This is the black inner body, 200,000 a year, of a flywheel toy that also spins on its own top: it encloses the rotor, holds the upper bearing and must survive 850 mm falls. Heights are from the floor: a yellow shell surrounds it, 21.4 in inside radius at the base and 27.5 high inside, with two 1.88 mm studs at x = ±9.5, y = 2 ending at 22.4; the rotor is 28 across from 14.3 to 20.1, may rise 0.4, and has a 17 mm recess in its top; and the bearing cup, 3 across and 4.5 long, opens downward at 19.8. It stands at 8.3 on a gear cover, on ears at the screws and on lips fore and aft that reach 19.5 from the axis within x = ±8, round a housing 18 wide and 36 long with 7 mm corners that rises to 13.5, with 1.7 mm screws at x = ±16.8 rising to 13.8, fits round a 39.8 mm deck notched 1.4 wide at the rear, as is the lip above it, and its top must turn in another car's 4.6 mm socket, 1.9 deep, whose wheels hang 3.7 below the socket's roof.

A closed dome in black ABS, with a 1.0 wall, keeps fingers off the rotor and shows wherever the shell is open. It follows the shell's inside with 0.3 of room. Two raised belts on the flanks close that gap to 0.06 for cement, and two blind holes take the studs.

The peg is 3.5 across with a ball tip at 32.2, high enough to keep a stacked car's wheels off the shell. The cup's seat lies directly under it on the same tool axis, so the toy spins about its rotor's line. The seat's 5 mm boss comes down into the rotor's recess, close to the mass, and four braces hold it against a knock.

Two screw bosses and four ledges all end at 8.3, so the dome stands on six places and does not rock. A key at the rear, 1.0 wide, lets the deck in one way only.

The model, in CadQuery:

```python
"""Dome."""

from math import cos, hypot, radians, sin, tan
import cadquery as cq

DRAFT, PIN_DRAFT = 1, 0.5
SLOPE = tan(radians(DRAFT))
WALL = 1.0
LEAD_IN, ROOT_R = 0.3, 0.3
PRESS = 0.02
CEMENT_GAP = 0.06
SHELL_R, SHELL_H, SHELL_BASE, FULLNESS = 22.5, 25.4, 3.2, 2.3
SHELL_WALL = 1.1
RIM_Z = 5.8
RIM_ROUND = 0.4
STUD_D = 2
STUD_X = 9.5
STUD_Y = 2
STUD_END_Z = 22.4
SHELL_GAP = 0.3
DOME_INSET = SHELL_WALL + SHELL_GAP
PEG_D, PEG_TIP_Z, PEG_TAPER, PEG_BLEND = 3.5, 32.2, 2, 0.8
VAULT_Z, KEY_Y = 24.4, 18.6  # VAULT_Z: where the bosses and webs have run into the wall
UPPER_SEAT_Z, BRACE_TOE, BRACE_REACH = 19.8, 2.9, 7
BELT_FRONT, BELT_GAP, BELT_H = -9.5, 10, 4  # two raised belts, to which the shell's skirt is cemented
LEDGE_R, LEDGE_W, LEDGE_TURN = 18.2, 0.8, 20  # four ledges stand on the gear cover, fore and aft
CUP_D = 3
CUP_LENGTH = 4.5
DECK_TOP = RIM_Z + WALL
SEAT_BOSS_D = 5
SCREW_X = 16.8
PILOT_D, PILOT_END_Z, SCREW_BOSS_D = 1.25, 15.5, 3.6  # the pilot widens to nearly 0.8 d where the screw bites
RIB = 1.0
EAR_T = 1.5
EAR_TOP = DECK_TOP + EAR_T
SCREWS = [(side * SCREW_X, 0) for side in (-1, 1)]
STUDS = [(side * STUD_X, STUD_Y) for side in (-1, 1)]


def dome_solid(inset, bottom):
    """The shell's outer form, made smaller all round by inset, from z = bottom up."""
    points = []
    for angle in (1, 6, 12, 20, 30, 40, 50, 60, 70, 80):
        c, s = cos(radians(angle)) ** (2 / FULLNESS), sin(radians(angle)) ** (2 / FULLNESS)
        normal = cq.Vector(c ** (FULLNESS - 1) / SHELL_R, s ** (FULLNESS - 1) / SHELL_H, 0).normalized()
        points.append(cq.Vector(SHELL_R * c, SHELL_BASE + SHELL_H * s, 0) - normal * inset)
    apex = cq.Vector(0, SHELL_BASE + SHELL_H - inset, 0)
    outline = (
        cq.Workplane("XY")
        .moveTo(points[0].x, points[0].y)
        .spline([*points[1:], apex], tangents=[(-SLOPE, 1), (-1, 0)], includeCurrent=True)
        .lineTo(0, points[0].y)
        .close()
        .val()
    )
    half = (
        cq.Sketch()
        .face(outline)
        .push([(0, bottom + SHELL_H)])
        .rect(4 * SHELL_R, 2 * SHELL_H, mode="i")
    )
    return cq.Workplane("YZ").placeSketch(half).revolve(360, (0, 0), (0, 1))


def post(points, diameter, start, end, draft=DRAFT):
    """Round bosses that have this diameter at their free end and grow toward their start."""
    return (
        cq.Workplane("XY", origin=(0, 0, end))
        .pushPoints(points)
        .circle(diameter / 2)
        .extrude(start - end, taper=-draft)
    )


def bore(diameter, mouth, floor, lead_in=LEAD_IN, draft=0):
    """A hole up along z that has this diameter at its floor, with a chamfer at its mouth."""
    mouth_r = diameter / 2 + (floor - mouth) * tan(radians(draft))
    return (
        cq.Workplane("XZ")
        .polyline([(0, mouth), (mouth_r + lead_in, mouth), (mouth_r, mouth + lead_in), (diameter / 2, floor), (0, floor)])
        .close()
        .revolve(360, (0, 0), (0, 1))
    )


def stud_rims(part):
    """The edges in which the studs, or their holes, meet the vault."""

    def at_stud(edge):
        middle = edge.positionAt(0.5)
        return any(hypot(middle.x - x, middle.y - y) < 2 * STUD_D for x, y in STUDS)

    return part.faces("%REVOLUTION").edges().filter(at_stud)


def dome_body():
    """The outside of the black dome, with the peg, and the belts and holes that take the shell."""
    ball_z, ball_r = PEG_TIP_Z - PEG_D / 2, PEG_D / 2
    taper, middle = radians(PEG_TAPER), radians(45 + PEG_TAPER / 2)
    ball_start = (ball_r * cos(taper), ball_z + ball_r * sin(taper))
    flank = ball_z - VAULT_Z
    foot = (ball_start[0] + flank * sin(taper), ball_start[1] - flank * cos(taper))
    peg = (
        cq.Workplane("YZ")
        .moveTo(0, foot[1])
        .lineTo(*foot)
        .lineTo(*ball_start)
        .threePointArc((ball_r * cos(middle), ball_z + ball_r * sin(middle)), (0, PEG_TIP_Z))
        .close()
        .revolve(360, (0, 0), (0, 1))
    )
    body = dome_solid(DOME_INSET, RIM_Z).faces("<Z").edges().fillet(RIM_ROUND).union(peg)
    # The edge around the foot of the peg has its centre on the axis
    body = body.edges(cq.selectors.BoxSelector((-1, -1, VAULT_Z), (1, 1, ball_z - 1))).fillet(PEG_BLEND)

    stud_holes = (
        cq.Workplane("XY", origin=(0, 0, STUD_END_Z))
        .pushPoints(STUDS)
        .circle(STUD_D / 2)
        .extrude(PEG_TIP_Z - STUD_END_Z)
    )
    body = stud_rims(body.cut(stud_holes)).fillet(LEAD_IN)

    # The belts run from y = BELT_FRONT nearly to the tail
    belt_x = (SHELL_R + BELT_GAP / 2) / 2
    belts = (
        cq.Workplane("XY", origin=(0, 0, RIM_Z))
        .pushPoints([(side * belt_x, BELT_FRONT + SHELL_R) for side in (-1, 1)])
        .rect(SHELL_R - BELT_GAP / 2, 2 * SHELL_R)
        .extrude(BELT_H, taper=DRAFT)
        .intersect(dome_solid(SHELL_WALL + CEMENT_GAP, RIM_Z - WALL))
    )
    return body.union(belts)


def brace():
    """A drafted web through the dome's axis, which widens up into the vault."""
    toe, top = UPPER_SEAT_Z + LEAD_IN, SHELL_BASE + SHELL_H - DOME_INSET
    return (
        cq.Workplane("XY", origin=(0, 0, toe))
        .rect(2 * BRACE_TOE, RIB)
        .workplane(offset=top - toe)
        .rect(2 * BRACE_REACH, RIB + 2 * (top - toe) * tan(radians(PIN_DRAFT)))
        .loft(ruled=True)
    )


def wall_web(turn, reach, width, start):
    """A drafted web from the radius reach out into the wall, from z = start up."""
    length, height = SHELL_R - reach, VAULT_Z - start
    growth = 2 * height * tan(radians(PIN_DRAFT))
    return (
        cq.Workplane("XY", origin=((SHELL_R + reach) / 2, 0, start))
        .rect(length, width)
        .workplane(offset=height)
        .rect(length + growth, width + growth)
        .loft(ruled=True)
        .rotate((0, 0, 0), (0, 0, 1), turn)
    )


def dome_room():
    """The hollow of the dome, less its bosses, webs, ledges and key, and the seat of the upper bearing cup under the peg."""
    room = (
        dome_solid(DOME_INSET + WALL, RIM_Z - WALL)
        .rotate((0, 0, 0), (0, 0, 1), 45)
        .cut(post(SCREWS, SCREW_BOSS_D, VAULT_Z, EAR_TOP, PIN_DRAFT))
        .cut(post(STUDS, STUD_D + 2 * RIB, PEG_TIP_Z, STUD_END_Z - RIB))
    )
    room = stud_rims(room).fillet(ROOT_R)
    # The seat comes down close to the flywheel, and four braces hold it against a knock
    room = room.cut(post([(0, 0)], SEAT_BOSS_D, PEG_TIP_Z, UPPER_SEAT_Z, PIN_DRAFT))
    braces = brace().rotate((0, 0, 0), (0, 0, 1), -45).add(brace().rotate((0, 0, 0), (0, 0, 1), 45))
    room = room.cut(braces)
    # Webs tie the screw bosses to the wall; the ledges are level with the bosses; the key lets the chassis in one way only
    webs = [(turn, SCREW_X, RIB, EAR_TOP + LEAD_IN) for turn in (0, 180)]
    ledges = [(end + side * LEDGE_TURN, LEDGE_R, LEDGE_W, EAR_TOP) for end in (-90, 90) for side in (-1, 1)]
    for turn, reach, width, start in (*webs, *ledges, (90, KEY_Y, RIB, RIM_Z)):
        room = room.cut(wall_web(turn, reach, width, start))
    for x, y in SCREWS:
        room = room.union(bore(PILOT_D, EAR_TOP, PILOT_END_Z, LEAD_IN / 2, PIN_DRAFT).translate((x, y, 0)))
    return room.union(bore(CUP_D - PRESS, UPPER_SEAT_Z, UPPER_SEAT_Z + CUP_LENGTH))


result = dome_body().cut(dome_room())
```
